Two free-swinging knives cut grass at the ends of a bar that turns clockwise, seen from above, at 2,280 rpm. Each swings on a 25 mm bush, 245 mm from the shaft, in a 5 mm gap between the bar's underside and the bush's head. The knives must sweep a circle of 800 mm, and cut in a plane 16.5 mm below the bar, because the shaft's bolt head reaches 15.5 mm down and must stay out of the grass. They should also raise flattened grass before the next pass. Stones and sand are everyday. Each machine takes two, so 600 a year before spares.

The knife is 4 mm thick, which leaves 1 mm of play in the gap, and 60 mm wide. It weighs about 0.41 kg with its centre 324 mm from the shaft, so it pulls 0.41 × 239² × 0.324 = 7.6 kN.

To reach the cutting plane it is cranked down by 12 mm. If all the pull acted on that offset, 91 N m would bend the section beside the hole, 34.7 mm wide: about 985 MPa, and the direct pull adds 55. Mild steel would straighten out. 42CrMo4 hardened to 44 HRC yields at roughly 1,200 MPa, and also keeps its edge in sand without becoming brittle.

The blank is laser cut, then bent while soft. On the trailing side a 70 mm long wing turns up at 35 degrees to draw the grass upright. Bends have a 10 mm inside radius against cracking. After hardening, a 90 mm edge is ground at 28 degrees on the leading side, at the tip, which meets the uncut grass: at 3.2 km/h the machine moves on by only 12 mm from one knife to the next.

The model, in build123d:

```python
"""Blade. Its origin lies on the pivot's axis, in the cutting plane; X points away from the shaft, and Z up."""

import math
from build123d import *

CUT_D = 800
RUNNING_PLAY = 0.3  # of a bush in a laser-cut hole
BLADE_T, BLADE_W, BLADE_PIVOT, BLADE_EDGE, BLADE_BEVEL = 4, 60, 245, 90, 28
BLADE_DROP, BLADE_CRANK = 12, 25  # the edge runs so far below the root, so that every bolt head stays above the cut
BLADE_L = round(math.sqrt((CUT_D / 2) ** 2 - (BLADE_W / 2) ** 2)) - BLADE_PIVOT
WING_L, WING_W, WING_ANGLE, WING_R = 70, 38, 35, 10
BLADE_BUSH_D = 25


def polar(r, angle):
    return r * math.cos(math.radians(angle)), r * math.sin(math.radians(angle))


def folded(points, t, r=None):
    """The section of bent sheet: one face runs through the points, and the metal lies to their left."""
    line = [Vector(p) for p in points]
    left = [(b - a).normalized().rotate(Axis.Z, 90) for a, b in zip(line, line[1:])]
    other = [p + (m + n) * (t / (1 + m.dot(n))) for p, m, n in zip(line, left[:1] + left, left + left[-1:])]
    with BuildSketch(mode=Mode.PRIVATE) as sketch:
        Polygon(*line, *other[::-1], align=None)
        for p, q, m, n in zip(line[1:], other[1:], left, left[1:]):
            outer, inner = (p, q) if m.cross(n).Z > 0 else (q, p)
            fillet(sketch.vertices().sort_by_distance(outer)[0], (r or t) + t)
            fillet(sketch.vertices().sort_by_distance(inner)[0], r or t)
    return sketch.sketch


def make_blade_blank():
    """The blade before its edge is ground: it turns clockwise, and the wing on its trailing side lifts the grass."""
    half, slope = BLADE_W / 2, BLADE_DROP / math.tan(math.radians(BLADE_CRANK))
    with BuildPart() as blade:
        extrude(Plane.XZ * folded([(-BLADE_W, BLADE_DROP), (half, BLADE_DROP), (half + slope, 0), (BLADE_L, 0)], BLADE_T, WING_R), amount=BLADE_W, both=True)
        with BuildSketch():
            Circle(half)
            Rectangle(BLADE_L, BLADE_W, align=(Align.MIN, Align.CENTER))
            Circle((BLADE_BUSH_D + RUNNING_PLAY) / 2, mode=Mode.SUBTRACT)
        extrude(amount=2 * BLADE_DROP, both=True, mode=Mode.INTERSECT)
        run, rise = polar(WING_W, WING_ANGLE)
        extrude(Plane.YZ.offset(BLADE_L - WING_L - 8) * folded([(0, 0), (half + 8, 0), (half + 8 + run, rise)], BLADE_T, WING_R), amount=WING_L, dir=(1, 0, 0))
    return blade.part


half = BLADE_W / 2
with BuildPart() as blade:
    add(make_blade_blank())
    with BuildSketch(Plane.YZ.offset(BLADE_L - BLADE_EDGE)):
        Polygon((-half, 0), (-half + BLADE_T / math.tan(math.radians(BLADE_BEVEL)), BLADE_T), (-half, BLADE_T), align=None)
    extrude(amount=BLADE_EDGE, dir=(1, 0, 0), mode=Mode.SUBTRACT)

result = blade.part
```
